The thumb works this half of a small pair of folding scissors, pressing with 30 N about 25 mm behind the joint, and a return spring of 0.7 mm wire, hooked in at (-10.3, -4.2), pushes it open again. The datum is the joint, a 2.74 mm rivet shoulder, with x toward the tip and y toward the spine; the other half's edge runs from 5 to 25 mm ahead of it, and a fixed 2 mm peg on that half, 6 mm behind the joint, must stop this one when shut and after 22° of opening. The two edges have to press on each other where they cross, there is 1 mm of thickness at the joint, and when the scissors are folded a flat spring at y = -8.65 should hold this half shut. It is used wet, and 100,000 are made a year.

Cutting line cleanly depends on the inner face, so I blank the piece from stainless 420, harden it to 50 HRC and grind the faces last, when nothing can warp them any more.

The half is 1 mm thick at the joint. From 2 mm behind the joint the inner face leans toward the other blade, by 0.18 mm at the tip, so the edges press as the crossing point travels outward. The edge is 20 mm long and ground to 50°.

The hub has a notch round the peg. One side stops the scissors shut, the other after 22°. The lever runs 28.5 mm back, and its lower edge ends 0.1 mm short of the flat spring, which keeps it shut when folded. It is weakest beside the notch, where it is about 4.4 mm deep: 30 × 20.8 / 3.2 mm³ = 195 MPa, which is little for this steel.

CAD program (CadQuery, mm):

```python
"""Scissor lever."""

from math import acos, cos, radians, sin, tan
import cadquery as cq

SHEAR_T = 1
SEAT = 4.15
RUN_OUT = 0.5
SHEAR_JOINT = (43, 4.5)
SHEAR_HOLE = 2.8
SHEAR_OPEN = 22
SHEAR_EDGE, SHEAR_ANGLE, SHEAR_SET, SET_FROM = [(5, -0.5), (25, -0.2)], 50, 0.18, -2
PEG_D = 2
COIL_AT = (18.5, 1.9)
COIL_R = 2
COIL_WIRE = 0.7
COIL_LEG = 13
HOOK_R = 1.4
HOOK_HOLE = 1.6


def turned(angle, *corners, about=(0, 0)):
    """Corners (x, y, radius) turned about a point."""
    c, s, (x0, y0) = cos(radians(angle)), sin(radians(angle)), about
    return [(x0 + (x - x0) * c - (y - y0) * s, y0 + (x - x0) * s + (y - y0) * c, *r) for x, y, *r in corners]


def contour(*corners):
    """A closed line from a sharp corner through corners (x, y), each rounded by its radius if it has one."""
    line = cq.Workplane("XY").moveTo(*corners[0][:2])
    for before, (x, y, *r), after in zip(corners, corners[1:], corners[2:] + corners[:1]):
        if not r:
            line = line.lineTo(x, y)
            continue
        corner = cq.Vector(x, y)
        back = (cq.Vector(*before[:2]) - corner).normalized()
        ahead = (cq.Vector(*after[:2]) - corner).normalized()
        half_angle = acos(back.dot(ahead)) / 2
        reach = r[0] / tan(half_angle)
        start, end = corner + back * reach, corner + ahead * reach
        middle = corner + (back + ahead).normalized() * (r[0] / sin(half_angle) - r[0])
        line = line.lineTo(start.x, start.y).threePointArc((middle.x, middle.y), (end.x, end.y))
    return line.close()


def bevel(start, end, z, angle):
    """What is ground off an edge: the metal lies to its left and rises from z."""
    way, slope = cq.Vector(*end) - cq.Vector(*start), tan(radians(angle))
    rise = 4
    return (
        cq.Workplane(cq.Plane(origin=(*start, z), xDir=(-way.y, way.x, 0), normal=way))
        .workplane(offset=-RUN_OUT)
        .polyline([(-0.2, -0.2 * slope), (rise / slope, rise), (-0.2, rise)])
        .close()
        .extrude(way.Length + 2 * RUN_OUT)
    )


HOOK_REACH, HOOK_SIDE = COIL_AT[0] + COIL_LEG + HOOK_R - 0.2, (HOOK_HOLE - COIL_WIRE) / 2 - 0.05
THUMB_HOOK = (HOOK_REACH - SHEAR_JOINT[0], COIL_AT[1] - COIL_R + HOOK_SIDE - SHEAR_JOINT[1])
THUMB_BEVEL = (*SHEAR_EDGE, -SHEAR_T / 2 - SHEAR_SET, SHEAR_ANGLE)


def lever_outline():
    # The thumb half, about the joint; the peg runs in the notch of its hub. Folded, the backspring holds it shut
    side, end = PEG_D / 2, -SEAT - SHEAR_JOINT[1] + 0.1
    horn = turned(-SHEAR_OPEN, (-7, side + 1.6, 0.6), (-7, side, 0.5), (-4.2, side, 0.5))
    lever = [(-4.2, -side, 0.5), (-7.5, -side, 3), (-21, -5.2, 10), (-28.5, -5.2, 1.6), (-28.5, end, 1.6), (-22, end, 20), (-9, -6.8, 20), (1, -3.8, 4)]
    return contour(*SHEAR_EDGE, (23, 1.7, 4), (9, 4, 40), (0, 3.8, 6), *horn, *lever)


# From behind the joint on, its inner face is ground to lean toward the other blade, so that the edges press where they cross
tip, z = SHEAR_EDGE[-1][0], SHEAR_T / 2
side_view = (
    cq.Workplane("XZ")
    .polyline([(-30, -z), (SET_FROM, -z), (tip, -z - SHEAR_SET), (tip, z), (-30, z)])
    .close()
    .extrude(10, both=True)
)
half = (
    lever_outline()
    .moveTo(0, 0)
    .circle(SHEAR_HOLE / 2)
    .moveTo(*THUMB_HOOK)
    .circle(HOOK_HOLE / 2)
    .extrude(SHEAR_T, both=True)
    .intersect(side_view)
    .cut(bevel(*THUMB_BEVEL))
)

result = half
```
